The turning part of a small caster carries a roller of 25.6 × 13 mm on a 4 mm axle with a 3.2 mm end, riveted at one side. From the swivel axis and the top of the fixed plate (z = 0), the roller's centre lies 13 mm behind and at z = -20.2; eighteen 2.5 mm balls above the part have their centres at 7.7 mm radius and z = -2.5, and twelve below it at 5 mm radius and about z = -5.3, with 0.25 mm of play in all. A 5 mm pin passes through the middle, and four screw heads, 15.6 mm from the axis at their nearest, hang down to z = -3.1. It bears 3 N indoors; 20,000 a year.

Races, crown and legs can come out of one 0.9 mm sheet. I draw it in DC01 to a closed horn, then trim and pierce it and plate it with zinc.

The crown is pressed in a wave. At 7.7 mm radius it dips and forms a groove on top; at 5 mm it rises and forms one underneath. So one sheet serves both rows, and the lower row holds the fork when the roller's offset tries to tip it. The middle hole is 5.6 mm, so the fork runs on the balls and stays clear of the pin.

The play lets it tilt by 0.25 / 12.7, about 1.1 degrees. At 16 mm from the axis, 8.3 mm outside the upper balls, it rises by 0.16 mm, half the room there is under the screw heads, so the crown's tail is cut back from 14 mm on.

The legs stand 14.2 mm apart. One has a 4.2 mm hole for the axle, the other 3.4 mm for its riveted end.

The part in build123d (millimetres):

```python
"""Caster fork."""

import math
from build123d import *

CASE_H = 23
WHEEL_D = 67
SHEET_T = 0.9
BALL_D = 2.5
RACE_R = 7.7
BALL_Z = -2.5
LOWER_RACE_R = 5
PLATE_DEPTH = 1.7
FORK_R, FORK_GAP, FORK_EDGE_R, FORK_WAIST_R = 11.8, 14.2, 2.4, 2
FORK_SKIRT_Z, FORK_KNEE_R, FORK_BACK, FORK_TAIL, FORK_EYE_R = -8, 9, 16.5, 14, 4.8
GROOVE_EDGE_R, GROOVE_DEPTH, FORK_LIP_R, FORK_LIP_DEPTH = 9.3, 0.35, 2.9, 0.6  # the walls of the crown's two grooves
FORK_PLAY, CASTER_PLAY = 0.3, 0.1  # the fork runs on the balls alone, clear of kingpin and plate
TRAIL = 13
ROLLER_D = 25.6
KINGPIN_D = 5
AXLE_D = 4
AXLE_TAIL_D = 3.2
STANDOFF_L = 12
AXLE_Z = WHEEL_D / 2
DECK_Z = AXLE_Z + CASE_H / 2
CASTER_Z = DECK_Z - STANDOFF_L
ROLLER_Z = ROLLER_D / 2 - CASTER_Z
PLATE_SEAT_Z = -PLATE_DEPTH - SHEET_T
GROOVE_Z = BALL_Z - BALL_D / 2
FORK_TOP = GROOVE_Z + GROOVE_DEPTH
FORK_SEAT_Z = PLATE_SEAT_Z - FORK_PLAY
FORK_W = FORK_GAP + 2 * SHEET_T


def polar(radius, degrees):
    return radius * math.cos(math.radians(degrees)), radius * math.sin(math.radians(degrees))


def under(line, bottom):
    """The body of revolution between a line in (radius, z) and a level below it."""
    with BuildPart() as body:
        with BuildSketch(Plane.XZ):
            with BuildLine():
                add(line)
                start, end = sorted((line @ 0, line @ 1), key=lambda point: point.X)
                Polyline(start, (start.X, bottom), (end.X, bottom), end)
            make_face()
        revolve(axis=Axis.Z)
    return body.part


def race_forms(levels):
    """What lies under each face of a sheet that runs out flat from the axis, and then in S-curves through levels: (radius, z) of its upper face."""
    forms = []
    for depth in (0, SHEET_T):
        with BuildLine() as line:
            Line((0, levels[0][1] - depth), (levels[0][0], levels[0][1] - depth))
            for (r0, z0), (r1, z1) in zip(levels, levels[1:]):
                slope = Vector(polar(1, 2 * math.degrees(math.atan2(z1 - z0, r1 - r0))))
                turn = Vector((r0 + r1) / 2, (z0 + z1 - SHEET_T) / 2) + Vector(-slope.Y, slope.X) * (SHEET_T / 2 - depth)
                if z0 == z1:
                    Line((r0, z0 - depth), (r1, z1 - depth))
                else:
                    TangentArc((r0, z0 - depth), turn, tangent=(1, 0))
                    TangentArc(turn, (r1, z1 - depth), tangent=slope)
        forms.append(under(line.wire(), -CASTER_Z))
    return forms


def crown_forms():
    """The fork's crown: a groove underneath for the lower balls, and round it one on top for the upper balls."""
    return race_forms([(FORK_LIP_R, FORK_SEAT_Z - FORK_LIP_DEPTH), (LOWER_RACE_R, FORK_SEAT_Z), (RACE_R, GROOVE_Z), (GROOVE_EDGE_R, FORK_TOP)])


def fork_forms():
    """The drawn horn that the fork is trimmed from: the solids inside its outer and its inner face."""
    forms = []
    for inset, crown in zip((0, SHEET_T), crown_forms()):
        with BuildPart() as horn:
            with BuildSketch(Plane.XY.offset(FORK_TOP - inset)) as plan:
                Circle(FORK_R - inset)
                Rectangle(2 * TRAIL, FORK_W - 2 * inset, align=(Align.MIN, Align.CENTER))
                fillet(plan.vertices().filter_by(lambda v: 0 < v.X < FORK_R - 2 * SHEET_T), FORK_WAIST_R + inset)
            extrude(amount=-CASTER_Z - FORK_TOP + inset)
            fillet(horn.edges().group_by(Axis.Z)[-1].filter_by(lambda edge: edge.center().X < 2 * TRAIL - 1), FORK_EDGE_R - inset)
            Hole(GROOVE_EDGE_R)
            add(crown)
        forms.append(horn.part)
    return forms


def fork_side():
    """The fork's outline from the side: a short skirt in front, legs that sweep back to the axle, and a tail cut back to pass the screw heads."""
    eye, knee, heel = Vector(TRAIL, ROLLER_Z), Vector(-FORK_R / 2, FORK_SKIRT_Z), Vector(FORK_BACK, FORK_TOP - FORK_EDGE_R)

    def touch(point, way):
        reach = point - eye
        return eye + (reach.normalized() * FORK_EYE_R).rotate(Axis.Z, way * math.degrees(math.acos(FORK_EYE_R / reach.length)))

    with BuildSketch(Plane.XZ) as side:
        with BuildLine():
            Polyline(touch(heel, -1), heel, (FORK_TAIL, FORK_TOP), (FORK_TAIL, 0), (-2 * FORK_R, 0), (-2 * FORK_R, FORK_SKIRT_Z), knee, touch(knee, 1))
            ThreePointArc(touch(knee, 1), eye + Vector(polar(FORK_EYE_R, -45)), touch(heel, -1))
        make_face()
        fillet(side.vertices().sort_by_distance(knee)[0], FORK_KNEE_R)
    return side.sketch


outer, inner = fork_forms()
with BuildPart() as fork:
    add(outer)
    add(inner, mode=Mode.SUBTRACT)
    extrude(fork_side(), 2 * FORK_R, both=True, mode=Mode.INTERSECT)
    Hole(KINGPIN_D / 2 + FORK_PLAY)
    with Locations(Pos(TRAIL, 0, ROLLER_Z) * Rot(90, 0, 0)):
        Hole(AXLE_TAIL_D / 2 + CASTER_PLAY)
        Cylinder(AXLE_D / 2 + CASTER_PLAY, FORK_W, align=(Align.CENTER, Align.CENTER, Align.MAX), mode=Mode.SUBTRACT)

result = fork.part
```
